Above the case of a dial indicator a bronze guide tube sticks out, and it needs a cover that looks and feels like the ribbed lifting cap beyond it. The cover stays still while the cap moves.

Take the tube's collar face as datum, outward positive. The tube is 7.02 mm in diameter, ends at 13.1 mm, and can be knurled next to the collar. The case's end is 0.1 mm behind the datum, with an 8.3 mm opening to hide. A rubber ring and then the spindle's stop, both 6.5 mm in diameter, follow the tube; the stop starts at 14.1 mm. The cap, 10.6 mm across, comes to rest at 14.7 mm and must never land on the cover. Only fingers load it. Oil and coolant are about. 50,000 a year.

Only fingers load this part, so it is moulded in ABS and simply pressed on. But oil and coolant reach it, and the press fit keeps the ABS stretched by up to 0.06 / 6.96 = 0.9% round the bore; wetted by them, ABS can craze and split at such a strain. Before it is made, the material must change to acetal, which stands both, with the mould cut for acetal's shrinkage of about 2%.

It is 14.4 mm long, which leaves a 0.3 mm seam: the rubber ring can land and give a little before the cap gets there. The outside matches the cap at 10.6 mm, with 20 grooves running lengthwise so that they draw straight out of the mould.

A full-length tight bore would need a core without draft. Instead, only the 2.8 mm next to the collar is parallel, at 6.96 mm, and grips the knurl by 0.06 mm. From there the bore opens to 7.34 mm at the seam, which gives the core its draft and clears the moving stop.

At the case end the sleeve necks down to 9 mm for 0.6 mm, still wide enough to cover the 8.3 mm opening.

The model, in CadQuery:

```python
"""Sleeve. From the seam at z = 0 toward the housing."""

import cadquery as cq

FINE_DRAFT = 0.6
SEAT_D = 7
SEAT_PRESS = 0.02  # the guide tube measures this much over SEAT_D
GRIP_D, GRIP_RIBS, GRIP_GROOVE = 10.6, 20, 0.4
SLEEVE_SEAT = 2.8
GRIP_PRESS = 0.06
SLEEVE_X, SLEEVE_NECK_D, SLEEVE_NECK_L = 29.9, 9, 0.6
CAP_X = 44.6
CAP_GAP = 0.3  # a seam wide enough that the buffer always lands before the cap


def grip_section():
    turns = [(i + 0.5) * 360 / GRIP_RIBS for i in range(GRIP_RIBS)]
    grooves = [
        cq.Location((0, 0, 0), (0, 0, 1), turn) * cq.Location((GRIP_D / 2, 0, 0))
        for turn in turns
    ]
    return (
        cq.Sketch()
        .circle(GRIP_D / 2)
        .push(grooves)
        .rect(GRIP_GROOVE, GRIP_GROOVE, angle=45, mode="s")
        .reset()
        .clean()
    )


length, section = CAP_X - CAP_GAP - SLEEVE_X, grip_section()
seat_r = (SEAT_D + SEAT_PRESS - GRIP_PRESS) / 2

neck = cq.Workplane("XY").circle(SLEEVE_NECK_D / 2).extrude(length)
bore = (
    cq.Workplane("XZ")
    .polyline(
        [
            (0, 0),
            (SEAT_D / 2 + 0.17, 0),
            (SEAT_D / 2 + 0.05, length - SLEEVE_SEAT),
            (seat_r, length - SLEEVE_SEAT),
            (seat_r, length),
            (0, length),
        ]
    )
    .close()
    .revolve(360, (0, 0, 0), (0, 1, 0))
)
sleeve = (
    cq.Workplane("XY")
    .placeSketch(section)
    .extrude(length - SLEEVE_NECK_L, taper=FINE_DRAFT)
    .union(neck)
    .cut(bore)
)

result = sleeve
```
